- Carries the gearmotor under the deck of an animal treadmill and shields it from what drips through.
- Datum: midway between the deck's side plates, level with their first fixing; x across, y to the rear.
- Side plates: 7.94 thick, 440 over their outer faces. Their lower edges have M4 threads at y 0, 74 and 149.
- The motor's bracket lies flat against the underside and is slid along y to tension a belt. Its four M4 screws sit at x -203 and -185, y 46 and 150. Its foot covers x -219 to -175, y 32 to 164.
- The motor, 80 square and 1.8 kg, hangs from x -222 to -116, centred on y 98. Peak torque is 1.3 N m.
- Two M4 earth terminals to fix.
- Room: x -235 to 240, y -40 to 172.
- 30 a year.

A flat plate across both side plates carries the motor and closes the frame from below. It is 6.35 mm aluminium, 462 × 179 mm, cut by laser and drilled in a jig. That thickness gives the M4 threads for bracket and earth leads 1.6 diameters of hold without nuts, which nobody could reach from above once the deck is built.

The bracket's foot slides across two of the plate's own fixing screws. All six are therefore countersunk from below, so that the underside stays flat.

Over the motor the plate is left whole, from x -231 to -100, as a roof that reaches 9 mm past the motor's face. Beyond that nothing needs cover, and a window of 295 × 139 mm with 20 mm corners saves 0.7 kg. Anodising is masked at the earth points.

CAD program (CadQuery, mm):

```python
"""Motor shelf. Here y counts from the front end of the side plates, so that the brief's datum lies at y 156; z 0 is the underside."""

from math import cos, radians
import cadquery as cq

PLATE_T = 7.94
SIDE_OUT = 220
DRIVE_Y = 378
DRIVE_CENTRES = 170
DRIVE_SLANT = 35
SHAFT_Y = DRIVE_Y - DRIVE_CENTRES * cos(radians(DRIVE_SLANT))
MOTOR_FACE = 222
SHAFT_OFFSET = 15
MOTOR_Y = SHAFT_Y + SHAFT_OFFSET
SHELF_T, SHELF_OUT, SHELF_FRONT, SHELF_REAR, SHELF_SCREWS = 6.35, 231, 141, 320, (156, 230, 305)
SHELF_WINDOW = (-100, 195, 158, 297, 20)
BRACKET_T = 3.04
BRACKET_SCREWS = [(x, s * 52) for x in (16, 34) for s in (-1, 1)]
BRACKET_X = BRACKET_T - MOTOR_FACE
CLEARANCE = {2.5: 2.9, 3: 3.4, 4: 4.5, 5: 5.5, 6: 6.6}
SUNK_HEAD = 2.24  # ISO 10642: head over thread diameter


def rectangle(x0, x1, y0, y1, corner):
    return (
        cq.Workplane("XY")
        .center((x0 + x1) / 2, (y0 + y1) / 2)
        .rect(x1 - x0, y1 - y0)
        .extrude(SHELF_T)
        .edges("|Z")
        .fillet(corner)
    )


SHELF_FIXINGS = [(s * (SIDE_OUT - PLATE_T / 2), y) for s in (-1, 1) for y in SHELF_SCREWS]
BRACKET_FIXINGS = [(BRACKET_X + x, MOTOR_Y + y) for x, y in BRACKET_SCREWS]
DECK_EARTHS = [(190, 305), (-70, 305)]


def shelf_blank():
    return rectangle(-SHELF_OUT, SHELF_OUT, SHELF_FRONT, SHELF_REAR, 4).cut(rectangle(*SHELF_WINDOW))


# The holes are drilled from the underside: the YX plane faces down and takes (y, x)
result = (
    shelf_blank()
    .copyWorkplane(cq.Workplane("YX"))
    .pushPoints([(y, x) for x, y in SHELF_FIXINGS])
    .cskHole(CLEARANCE[4], round(SUNK_HEAD * 4, 1), 90)
    .pushPoints([(y, x) for x, y in BRACKET_FIXINGS + DECK_EARTHS])
    .hole(4)
)
```
